Three flat breaker blades, 2.4 x 0.8 mm at 5.8 mm pitch, plug into this insulating body at 690 V. It is fitted in a carrier by hand, with 40 N or less, and must come out again without a tool. Thickness is limited to 11 mm; fingers must not reach live metal.

Datum: middle of the underside, z toward the blades.

**Carrier:** plate 2.5 mm thick, with its near face at z 10.3 and a window of 25.8 x 9.5 mm.

**Contacts,** one per pole, pushed in from below on leads 1.6 mm across: a box 3.8 x 4.3 mm whose top stops at z 16.9, then two sprung leaves, 2.2 mm wide, up to z 25. Each has a springy tongue, 1.3 mm wide at x 0.4 from its pole. The tongue points down and ends at y 2.8, z 6.9; it must lock there against a pull on the lead.

Material has to be V-0. Output is 20,000 a year.

Blades come from above and contacts from below, so the cells are formed by cores from both ends of a mould. PA6-GF30 V0 is stiff enough for thin walls and still allows small snap movements.

The body is 18.4 x 9.2 mm, which passes the window. Each cell is 4.45 x 4.8 mm at its mouth and, with the draft, narrows to 3.2 at z 17, where the 3.8 mm box stops. Funnels lead each blade into a slit 3 x 1.4 mm at z 25.3, which covers the leaf tips. Beside each cell a channel has a floor raked 15 degrees; a pull drives the tongue outward into its corner.

Two latches hang from roots 1.4 mm thick with 0.7 mm radii. Their barbs stand at x 13.4, so they catch the window by 13.4 - 12.9 = 0.5 mm. Shoulders at z 10.2 and barbs at z 13 leave 2.8 mm for the plate. Squeezing the tails frees it, and ledges round them limit outward bending. I estimate 19 N to push it in.

The part in build123d (millimetres):

```python
"""Connector housing."""

from build123d import *

DRAFT = 0.5
PLAY = 0.1
WALL = 1.2
EDGE_R = 0.3
POLE_PITCH = 5.8
POLES = [-POLE_PITCH, 0, POLE_PITCH]
PLUG_W, PLUG_T, PLUG_H, APRON_W, APRON_H, KEY_W, KEY_H = 18.4, 9.2, 31, 12.8, 2.4, 2.4, 3
CELL_W, NECK_T, FUNNEL_H, LAND = 4.45, 6.6, 2, 0.5
CELL_T, THROAT_W, SHOULDER_Z = 4.8, 3.5, 17
GUIDE_Z, GUIDE_W, GUIDE_T = 25.3, 3, 1.4  # covers the leaves' tips and leads the blade in between them
SLOT_W, SLOT_DEEP, SLOT_TOP, SLOT_FEET = 2.1, 1.4, 15.7, (10, 1.7, 10)
LOCK_X, LOCK_Y, LOCK_Z, LOCK_W, LOCK_RAKE = 0.4, 2.45, 6.7, 1.7, 15  # closed channels, on whose raked floors the lances lock
GATE_AT, GATE_PAD_D = (POLE_PITCH / 2, 5.2), 3.6  # on the back
GUARD_X, GUARD_T, GUARD_TOP, GUARD_H, GUARD_WALL = 14.6, 10, 7.2, 2, 0.9
RUN_OUT = [(3.5, 4), (7.5, GUARD_T / 2)]
LATCH = [(8.5, 19), (9.2, 19), (9.2, 20.6), (11, 20.6), (11, 10), (12.8, 10), (12.8, 13), (13.4, 13), (13.25, 15.5), (12.8, 18.6),
         (11.9, 21.3), (11, 22), (9.2, 22), (9.2, 23), (8.5, 23)]  # for an insulating carrier 2.5 thick, with a window 25.8 long
LATCH_ROOT, LATCH_R = [LATCH[2], LATCH[3], LATCH[-3]], 0.7
LATCH_STOP = [(10.9, GUARD_TOP), (12.5, GUARD_TOP), (15.1, 9.6), (15.1, 10.2), (10.9, 10.2)]
LATCH_W, STOP_W, TAIL_X, TAIL_T, TAIL_W, TAIL_L = 6, 7.2, 11.8, 1.5, 6.4, 10.9
TAIL_STEP = (0.9, 1.4)


def across(y):
    return Plane.XZ.offset(-y)


def outline(points, radius=EDGE_R):
    with BuildSketch() as sketch:
        with BuildLine():
            Polyline(points, close=True)
        make_face()
        if radius:
            fillet(sketch.vertices(), radius)
    return sketch.sketch


def drafted(sketch, y_wide, y_narrow):
    """A side profile drawn out across the piece, narrowing by the draft."""
    with BuildPart() as prism:
        with BuildSketch(across(y_wide)):
            add(sketch)
        extrude(amount=y_wide - y_narrow)
        walls = [f for f in prism.faces() if abs(f.normal_at().Y) < 0.5]
        draft(walls, Plane((0, y_wide, 0), z_dir=(0, y_narrow - y_wide, 0)), DRAFT)
    return prism.part


def discs(places, d):
    with BuildSketch() as sketch:
        with Locations(*places):
            Circle(d / 2)
    return sketch.sketch


def blade_cells():
    """The three funnels for the breaker's blades."""
    neck = PLUG_H - FUNNEL_H
    with BuildPart() as cells:
        for x in POLES:
            for z, w, t in ((GUIDE_Z, GUIDE_W, GUIDE_T), (GUIDE_Z + LAND, GUIDE_W + PLAY, GUIDE_T + PLAY), (neck, CELL_W, NECK_T),
                            (PLUG_H, POLE_PITCH - LAND, PLUG_T - 2 * LAND)):
                with BuildSketch(Plane((x, 0, z))):
                    Rectangle(w, t)
            loft(ruled=True)
        with BuildSketch(Plane.YZ.offset(POLES[0])):  # the first lead-in runs out through the end wall
            Polygon((-NECK_T / 2, neck), (NECK_T / 2, neck), (PLUG_T / 2 - LAND, PLUG_H), (LAND - PLUG_T / 2, PLUG_H), align=None)
        extrude(amount=-CELL_W)
    return cells.part


def contact_cells():
    with BuildPart() as cells:
        for width, top in ((CELL_W, SHOULDER_Z), (THROAT_W, GUIDE_Z)):
            with BuildSketch():
                with GridLocations(POLE_PITCH, 0, len(POLES), 1):
                    Rectangle(width, CELL_T)
            extrude(amount=top, taper=DRAFT)
    return cells.part


def lance_channels():
    with BuildPart() as channels:
        with BuildSketch(Plane((LOCK_X, LOCK_Y, LOCK_Z - 1))):
            with GridLocations(POLE_PITCH, 0, len(POLES), 1):
                Rectangle(LOCK_W, LOCK_W)
        extrude(amount=PLUG_H - LOCK_Z, taper=-DRAFT)
        split(bisect_by=Plane(Location((0, LOCK_Y, LOCK_Z), (-LOCK_RAKE, 0, 0))))
    return channels.part


def guard_opening():
    with BuildSketch() as opening:
        RectangleRounded(2 * (GUARD_X - WALL), GUARD_T - 2 * GUARD_WALL, 0.8)
    return opening.sketch


half, apron = PLUG_W / 2, APRON_W / 2
flank = [(apron, 0), (apron, APRON_H), (half - 2 * PLAY, APRON_H), (half, GUARD_TOP)]
crown = [(half, PLUG_H - KEY_H), (half - KEY_W, PLUG_H - KEY_H), (half - KEY_W, PLUG_H), (-half, PLUG_H)]
with BuildSketch() as latch:
    add(outline(LATCH, 0))
    fillet([latch.vertices().sort_by_distance(corner)[0] for corner in LATCH_ROOT], LATCH_R)
with BuildPart() as housing:
    add(drafted(latch.sketch, 0, LATCH_W / 2))
    add(drafted(outline(LATCH_STOP, 0), 0, STOP_W / 2))
    mirror(about=Plane.YZ)
    add(drafted(outline([*flank, *crown, *[(-x, z) for x, z in flank[::-1]]], 0), 0, PLUG_T / 2))
    mirror(about=Plane.XZ)
    with BuildSketch(Plane.XY.offset(GUARD_TOP + PLAY)):  # the latches' tails
        with GridLocations(2 * TAIL_X, 0, 2, 1):
            Rectangle(TAIL_T, TAIL_W)
    extrude(amount=-TAIL_L, taper=1)
    fillet(housing.edges().group_by(Axis.Z)[0].filter_by(lambda e: e.length > TAIL_T), 0.5)
    with Locations((0, TAIL_W / 2, GUARD_TOP - TAIL_L)):  # step in their back corners
        Box(2 * GUARD_X, 2 * TAIL_STEP[0], 2 * TAIL_STEP[1], mode=Mode.SUBTRACT)
    with BuildSketch(Plane.XY.offset(GUARD_TOP)) as ledges:
        Rectangle(2 * GUARD_X, GUARD_T)
        chamfer(ledges.vertices(), 1)
        add(guard_opening(), mode=Mode.SUBTRACT)
        with Locations(Rot(), Rot(Z=180)):  # they run out into the broad faces
            Polygon(*RUN_OUT, *[(-x, y) for x, y in RUN_OUT[::-1]], align=None, mode=Mode.SUBTRACT)
    extrude(amount=-GUARD_H)
    add(blade_cells(), mode=Mode.SUBTRACT)
    add(contact_cells(), mode=Mode.SUBTRACT)
    add(lance_channels(), mode=Mode.SUBTRACT)
    with BuildSketch(across(-PLUG_T / 2)):  # blind, so that no live metal shows
        for x, foot in zip(POLES, SLOT_FEET):
            with Locations((x, (SLOT_TOP + foot) / 2)):
                Rectangle(SLOT_W, SLOT_TOP - foot)
    extrude(amount=-SLOT_DEEP, mode=Mode.SUBTRACT)
    add(drafted(discs([GATE_AT], GATE_PAD_D), PLUG_T / 2, GUARD_T / 2))

result = housing.part
```
